A wafer dryer's window swings shut in front of a round bowl. Air at 0.2 bar then closes the gap between them by means of this ring.

- Datum: the bowl's axis and the front of its face plate.
- Groove in the plate: 366 to 386 mm across, 4 mm deep. Air enters through its floor.
- A steel ring, 368.4 to 383.6 mm across and 3 mm thick, is pressed into the seal and lies on the groove's floor. It is split, and its gap of 3.2 mm lies over the air's port and lets the air through.
- A clamp ring with a bore of 385.5 mm covers the plate outside the groove. Out to 394.4 mm across, it leaves 1.2 mm over the plate.
- The window's flat rear face stands 9.3 mm ahead of the plate and can give way by another 0.6 mm.
- On the hinge side the window is held by a steel frame. Its straight inner edge passes 193 mm from the bowl's axis, and its rear face stands 6.12 mm ahead of the plate. The hinge's axis lies 208 mm from the bowl's axis and 13.5 mm ahead of the plate.
- Vented, the seal must not touch the window. Inflated, it may push with 170 N at most.
- It meets deionised water, and nitrogen to 70 °C, beside clean wafers.
- 150 are needed a year.

Because the seal may touch the window only under air, it is a hollow ring with a front that moves. Two webs, 0.8 mm thick, dip 2.5 mm from the shoulders to a bead in the middle. Vented, the bead stands 8.8 mm off the plate and clears the window by 0.5 mm. Air turns the webs outward, so the bead gains its 0.5 + 0.6 = 1.1 mm mainly by bending them and little by stretching.

The door's frame needs a bevel to clear the seal. As it swings, a square rear inner edge would pass 16.72 mm from the hinge's axis, but the seal's outer shoulder stands only 16.64 mm from there, so steel would rub rubber by 0.08 mm, beside clean wafers. The frame's designer is therefore asked to bevel that edge by 2 mm. What is left of it passes 15.94 mm from the axis, which leaves 0.7 mm between them, and the seal is drawn for the bevelled frame.

The hollow is 7 mm wide, which limits the push to 0.02 N/mm² × 7 × π × 376 = 165 N.

The rear is open. Its two legs are 1.5 mm thick where steel ring and groove leave 1.2 mm, and this squeeze keeps the air in. A foot of the same thickness reaches out to 392 mm across and is pinched under the clamp ring.

FKM stands the water and the warm gas. The open back lets a mould core draw straight out, so a simple press mould serves 150 a year.

The model, in FreeCAD:

```python
"""Door seal. 55 Shore. Slack, its bead clears the window; 0.2 bar turns the dished webs outward, with 2.3 mm of stroke, and presses it on with about 100 N in all."""

from math import sqrt
import FreeCAD as App
import Part
from FreeCAD import Vector

SEAL_IN, SEAL_OUT, SEAL_GROOVE, SEAL_T, SEAL_FOOT = 183, 193, 4, 1.5, 196
SEAL_SHOULDER = 8
SEAL_DIP = 2.5
SEAL_WALL = 0.8
SEAL_BEAD = 1.4
SEAL_GAP = 0.5
DOOR_FRONT = 22
WINDOW_T = 12.7


def outline(corners):
    points = [Vector(x, 0, z) for x, z in corners]
    return Part.Face(Part.makePolygon(points + points[:1]))


middle, half, crown, dip = (SEAL_IN + SEAL_OUT) / 2, (SEAL_OUT - SEAL_IN) / 2, DOOR_FRONT - WINDOW_T - SEAL_GAP, SEAL_SHOULDER - SEAL_DIP
bead, hollow = SEAL_BEAD / 2, half - SEAL_T
web = SEAL_WALL * sqrt(1 + (SEAL_DIP / (hollow - bead)) ** 2)
side = [(bead, crown), (bead, dip), (hollow, SEAL_SHOULDER), (hollow + SEAL_WALL, SEAL_SHOULDER), (hollow + SEAL_WALL, SEAL_T), (half, SEAL_T), (half, -SEAL_GROOVE),
        (hollow, -SEAL_GROOVE), (hollow, SEAL_SHOULDER - web), (bead, dip - web)]
outer = [(middle + x, z) for x, z in side]
inner = [(middle - x, z) for x, z in side[::-1]]
# The foot takes the place of the outer side's corner at (half, SEAL_T)
foot = [(SEAL_FOOT, SEAL_T), (SEAL_FOOT, 0), (SEAL_OUT, 0)]
profile = outline(outer[:5] + foot + outer[6:] + inner)
seal = profile.revolve(Vector(0, 0, 0), Vector(0, 0, 1), 360)

result = seal
Part.show(result)
```
